A plastic neck on an artificial leg, 17.8 mm across and 8.4 mm high, needs a ring outside it that takes the threads of the M3 × 8 set screws which lock the leg to an implanted 6 mm pin. The screws may enter from any of four sides at 90 degrees, 4.2 mm below the top, pass freely through the neck and also thread into a 9 mm steel sleeve round the pin; each presses with 500 N, and the rear one bears on a flat 2.5 mm from the axis. At its foot the neck widens at 45 degrees to 20.6 mm above a 21.2 mm barrel, and a rib 2.8 mm wide and 3.2 mm tall stands 8.7 mm off axis, 135 degrees from the front; the ring gets wet, lies near skin, and 50 are needed a year.

Wet use close to skin calls for stainless steel 316, and a ring of this kind is turned from bar and polished.

The 18 mm bore leaves 0.1 mm a side for epoxy, and a 45-degree chamfer in its lower end sits on the neck's cone. At 22.5 mm outside, the wall is 2.25 mm. The rear screw ends 10.5 mm from the axis, so it engages 1.5 mm of this wall and stays sunk. If the ring carried the whole 500 N alone, its thread would see 500 / (π × 3 × 1.5 × 0.5) = 71 MPa; the sleeve shares it.

All four holes are tapped in one pass with the sleeve, so that both threads are one helix and the two stay a matched pair. Small countersinks start the screws.

A 3 mm notch in the lower end drops over the rib and brings the holes into line. Both outer edges have 0.5 mm chamfers.

The part in CadQuery (millimetres):

```python
"""Outer bushing. The top face is Z = 0."""

import math
import cadquery as cq

COLLAR_D, COLLAR_H, COLLAR_CHAMFER = 22.5, 8.4, 0.5
COLLAR_BORE_D = 18
COLLAR_SEAT = 1.3  # 45 degree seat between neck and barrel
NOTCH_D, NOTCH_AT, NOTCH_ANGLE, NOTCH_L = 3, 8.7, 135, 3.5  # in the collar's seat end; a rib on the neck lies in it and lines up the holes
PIN_D = 6
SCREW_D = 3
SCREW_HOLES, SCREW_CSK_D = 4, 3.5  # tapped through both bushings in one pass, so that each screw has 2.9 mm of full thread in steel
SCREW_DROP = COLLAR_H / 2  # under the top face
SCREW_ANGLES = [k * 360 / SCREW_HOLES for k in range(SCREW_HOLES)]


def polar(radius, degrees):
    return radius * math.cos(math.radians(degrees)), radius * math.sin(math.radians(degrees))


def radial_planes(z, radius, angles=SCREW_ANGLES):
    """A plane for each screw position, looking outward."""
    return [cq.Plane(origin=(*polar(radius, a), z), xDir=(0, 0, 1), normal=(*polar(1, a), 0)) for a in angles]


outer, bore = COLLAR_D / 2, COLLAR_BORE_D / 2
bushing = (
    cq.Workplane("XZ")
    .polyline([
        (bore, 0), (outer - COLLAR_CHAMFER, 0), (outer, -COLLAR_CHAMFER), (outer, COLLAR_CHAMFER - COLLAR_H), (outer - COLLAR_CHAMFER, -COLLAR_H),
        (bore + COLLAR_SEAT, -COLLAR_H), (bore, COLLAR_SEAT - COLLAR_H)])
    .close()
    .revolve(360, (0, 0), (0, 1))
)
for plane in radial_planes(-SCREW_DROP, outer):
    bushing = (
        bushing.copyWorkplane(cq.Workplane(plane))
        .pushPoints([(0, 0)])
        .cskHole(SCREW_D, SCREW_CSK_D, 90, depth=outer - PIN_D / 2)
    )
notch = (
    cq.Workplane("XY", origin=(*polar(NOTCH_AT, NOTCH_ANGLE), -COLLAR_H))
    .circle(NOTCH_D / 2)
    .extrude(NOTCH_L)
)

result = bushing.cut(notch)
```
